A drone's spray tank needs a closure that gloved hands open at every refill, and that doesn't leak when liquid sloshes; 2,000 a year. It sits on a collar. From the middle of the underside of the collar's flange, the collar's rim measures 61.6 × 125.6 mm with 25 mm corners and ends at z 22. A 4 mm hinge pin runs along y at x −65, z 13, through collar lugs whose outer faces are at y ±32. Under them the flange, 3.5 mm thick, reaches x −81. Opposite, two 16 mm wide catches end at x 60.6, y −16 and 36, with their undersides at z 0. A 3 mm foam seal, with a 48 × 112 mm opening, lies on the rim. An umbrella valve, 14 mm across, must let air in as the tank empties. Pesticide, fertiliser and sun act on it.

Polypropylene stands the chemicals and bends repeatedly, so the two snap hooks can be part of the moulding. Plain polypropylene turns brittle in the sun, so the grade must have a UV stabiliser and carbon black. Each catches by 0.8 mm. A thumb tab at its foot, below the barb, bends it free.

The roof's underside is at z 24 and the rim at z 22, so the 3 mm seal is squeezed by 1 mm. A rib inside holds the seal, which is stretched over it. The rib measures 50 × 114 mm, 2 mm more each way than the seal's opening. If it were only 0.2 mm wider and longer, a seal could drop off the open lid, since die-cut foam varies by more. The rib clears the collar's inside by over 2 mm. The hooks don't pull the lid down: the user presses until they click.

The cover is 116 × 184 mm, with 2.5 mm sides and a 3.5 mm roof. Hinge lugs stand just outside the collar's, and their heels stop the open lid at about 100°. Five 2 mm holes serve the valve's stem and its air.

A window above each hook lets the mould reach its barb without a slide. Edges where the halves shut on each other lean 3°. The pin holes are drilled in line.

The model, in build123d:

```python
"""Lid."""

import math
from functools import cache
from build123d import *

DRAFT = 1  # degrees, on mouldings
SHUT_DRAFT = 3  # degrees, on edges along which one half of a mould shuts on the other
MOUTH, MOUTH_R = (62, 126), 25
LID = (116, 184)
LID_Z = (5, 24, 27.5)
LID_WALL = 2.5
LID_PIN, LID_LUG_Y, LUG_STEP, LID_HEEL = (-65, 13), 30, 4.7, -72
VENT_AT = (12, 30)
HOOK_Y, HOOK_W, HOOK_X, BARB, BARB_RAMP, HOOK_TAB = (-16, 36), 16, 61, 0.8, 12, 19  # lifting the tab at a hook's foot bends it off its catch
Y = Vector(0, 1, 0)
CUT = Mode.SUBTRACT


def tan(degrees):
    return math.tan(math.radians(degrees))


def rect(x0, x1, y0, y1):
    return [(x0, y0), (x1, y0), (x1, y1), (x0, y1)]


def centred(w, h, x=0, y=0):
    return rect(x - w / 2, x + w / 2, y - h / 2, y + h / 2)


def inset(points, by):
    """An anticlockwise outline with its sides moved inward: all by one amount, or each by its own."""
    by = by if isinstance(by, list) else [by] * len(points)
    sides = []
    for (x0, y0), (x1, y1), d in zip(points, points[1:] + points[:1], by):
        length = math.hypot(x1 - x0, y1 - y0)
        a, b = (y0 - y1) / length, (x1 - x0) / length
        sides.append((a, b, a * x0 + b * y0 + d))
    return [((c * e - f * b) / (a * e - d * b), (a * f - d * c) / (a * e - d * b)) for (a, b, c), (d, e, f) in zip(sides[-1:] + sides[:-1], sides)]


def outline(points, r=0, z=0, plane=Plane.XY):
    """A face at height z with rounded corners: one radius, or one for each corner."""
    corners, turns = [Vector(*p, z) for p in points], []
    for before, corner, after, radius in zip(corners[-1:] + corners, corners, corners[1:] + corners[:1], r if isinstance(r, list) else [r] * len(points)):
        back, on = (before - corner).normalized(), (after - corner).normalized()
        half = math.radians(back.get_angle(on)) / 2
        run = min(max(radius, 0) / math.tan(half), 0.495 * (before - corner).length, 0.495 * (after - corner).length)
        turns.append((corner + back * run, corner + (back + on).normalized() * (run * (1 - math.sin(half)) / math.cos(half)), corner + on * run) if run else (corner,))
    edges = []
    for turn, following in zip(turns, turns[1:] + turns[:1]):
        edges += [Edge.make_three_point_arc(*turn)] if len(turn) > 1 else []
        edges.append(Edge.make_line(turn[-1], following[0]))
    return Face(Wire(edges)).moved(plane.location)


def slab(points, z0, z1, r=0, plane=Plane.XY, mode=Mode.ADD):
    extrude(outline(points, r, z0, plane), amount=z1 - z0, dir=plane.z_dir, mode=mode)


def lofted(levels, plane=Plane.XY, ruled=True):
    return Solid.make_loft([outline(points, r, z, plane).outer_wire() for points, r, z in levels], ruled=ruled)


def stack(levels, plane=Plane.XY, mode=Mode.ADD):
    """A body through outlines (points, corner radius, height), with straight sides between them."""
    add(lofted(levels, plane), mode=mode)


def taper(points, z0, z1, r=0, draft=DRAFT, plane=Plane.XY, mode=Mode.ADD):
    """A block that narrows from z0 toward z1."""
    stack([(points, r, z0), (inset(points, abs(z1 - z0) * tan(draft)), r, z1)], plane, mode)


def revolved(profile, plane):
    return Solid.revolve(Face(Wire.make_polygon([plane.from_local_coords((r, 0, z)) for r, z in profile])), 360, Axis(plane.origin, plane.z_dir))


def post(places, d, z0, z1, draft=0, plane=Plane.XY, mode=Mode.ADD):
    """Round bosses, or holes, of diameter d at z0 that narrow toward z1."""
    tip = d / 2 - abs(z1 - z0) * tan(draft)
    add([revolved([(0, z0), (d / 2, z0), (tip, z1), (0, z1)], Plane(plane.location * Pos(x, y))) for x, y in places], mode=mode)


def hole(at, along, d, depth, **more):
    """A drilled hole; more: tap, tap_depth, pitch, ream, countersink."""
    return dict(at=Vector(at), along=Vector(along).normalized(), d=d, depth=depth, **more)


def drill(holes):
    """Cuts drilled holes, with their points; threads are drawn at the major diameter."""
    drills = []
    for h in holes:
        r, deep = h.get("ream", h["d"]) / 2, h["depth"]
        mouth = [(h["tap"] / 2, -0.5), (h["tap"] / 2, h["tap_depth"]), (r, h["tap_depth"])] if "tap" in h else [(r, -0.5)]
        if "countersink" in h:
            mouth = [(h["countersink"] / 2, -0.5), (h["countersink"] / 2, 0), (r, h["countersink"] / 2 - r)]
        drills.append(revolved([(0, -0.5), *mouth, (r, deep), (0, deep + r * 0.6)], Plane(origin=h["at"], z_dir=h["along"])))
    add(drills, mode=CUT)


ALONG_X = Plane.YZ  # for things that are turned about x
ACROSS = Plane(origin=(0, 0, 0), x_dir=(1, 0, 0), z_dir=(0, -1, 0))  # outlines in x and z


def lid_radii(r):
    return [r + 16, r + 16, r, r]


def lug_holes(y, d):
    return [hole((LID_PIN[0], side * (y + 3), LID_PIN[1]), -Y * side, d, 7) for side in (1, -1)]


SEAL_EYE = inset(centred(*MOUTH), 7)
LID_HOLES = lug_holes(LID_LUG_Y + LUG_STEP, 4.2)


def lid_lug(side):
    """A hinge lug of the lid, seen from above."""
    y = side * (LID_LUG_Y + LUG_STEP)
    return rect(LID_HEEL - 0.3, -LID[0] / 2 + 3.3, y - 2.2, y + 2.2)


def hook_bracket(y):
    return rect(LID[0] / 2 - 4, HOOK_X + 2.6, y - HOOK_BRACKET_W / 2, y + HOOK_BRACKET_W / 2)


HOOK_NOSE, HOOK_FOOT, HOOK_BRACKET_W = HOOK_X - 0.4 - BARB, -8, HOOK_W + 6


def hook_side():
    """A hook from the side: its back, the thumb tab, the lead-in and the barb."""
    x, roof, slope = HOOK_X, LID_Z[1], tan(BARB_RAMP)
    tab = [(x + 1, HOOK_FOOT), (x + HOOK_TAB, HOOK_FOOT), (x + HOOK_TAB - 0.3, HOOK_FOOT + 2.6), (x + 2.9, HOOK_FOOT + 3.2)]
    return [*tab, (x + 2.6, roof + 0.5), (x + 2.6, roof + 1), (x + 0.3, roof + 1), (x, 0.4 * slope), (HOOK_NOSE, -BARB * slope), (HOOK_NOSE, -1)]


def hook_shaped(side, y):
    """An outline in x and z, as wide as the hook at y, which narrows toward its foot."""
    half, foot = HOOK_W / 2, HOOK_W / 2 - (LID_Z[2] - HOOK_FOOT) * tan(SHUT_DRAFT)
    with BuildPart() as hook:
        slab(side, -y - HOOK_W, -y + HOOK_W, plane=ACROSS)
        slab([(y - foot, HOOK_FOOT), (y + foot, HOOK_FOOT), (y + half, LID_Z[2]), (y - half, LID_Z[2])], 0, LID[0], plane=ALONG_X, mode=Mode.INTERSECT)
    return hook.part


@cache
def lid_moulding():
    low, roof, top = LID_Z
    head, foot = (HOOK_BRACKET_W / 2 + (roof + 0.5 - z) * tan(SHUT_DRAFT) for z in (roof + 0.5, low))  # half widths of the pad under a hook's bracket
    with BuildPart() as lid:
        stack([(centred(*LID), lid_radii(24), low), (inset(centred(*LID), 0.5), lid_radii(24), roof), (inset(centred(*LID), 3), lid_radii(22), top)])
        taper(inset(centred(*LID), LID_WALL), low, roof, lid_radii(21.5), 2, mode=CUT)
        for x, w in ((-30, 12), (12, 34)):  # two sunk fields, each between ribs
            taper(centred(w, 132, x, 8), top, top - 1, 4, 20, mode=CUT)
            for edge in (-1, 1):
                taper(centred(3, 128, x + edge * (w / 2 + 3), 8), top - 0.5, top + 4, 1, 5)
        for side in (1, -1):  # hinge lugs; their heels stop the open lid
            lug = lid_lug(side)
            stack([(inset(lug, [0.15, 1.6, 0.15, 8]), 0, low), (inset(lug, [0, 1.6, 0, 0]), 0, LID_PIN[1] - 1), (inset(lug, [0.2, 1.2, 0.2, 0.25]), 0, roof), (inset(lug, [0.25, 0, 0.25, 0.3]), 0, top)])
        for y in HOOK_Y:  # snap hooks, each under a window
            slab(hook_bracket(y), roof + 0.5, top, 2)
            stack([(rect(56.5, LID[0] / 2 + 0.1, y - foot, y + foot), 0, low), (rect(56.5, HOOK_X - 2.6, y - head, y + head), 0, roof + 0.5)])
            add(hook_shaped(rect(HOOK_X - 2.6, HOOK_X + 0.3, roof, top), y), mode=CUT)
            add(hook_shaped(hook_side(), y))
        taper(inset(SEAL_EYE, -1), roof + 0.2, roof - 5, MOUTH_R - 7, 0.5)  # the seal is stretched by 2 mm over this rib
        taper(inset(SEAL_EYE, 1.1), roof - 5, roof, MOUTH_R - 9, mode=CUT)
        post([VENT_AT, *centred(5.6, 5.6, *VENT_AT)], 2, roof, top, mode=CUT)  # for the vent valve's stem and its air
    return lid.part


with BuildPart() as lid:
    add(lid_moulding())
    drill(LID_HOLES)

result = lid.part
```
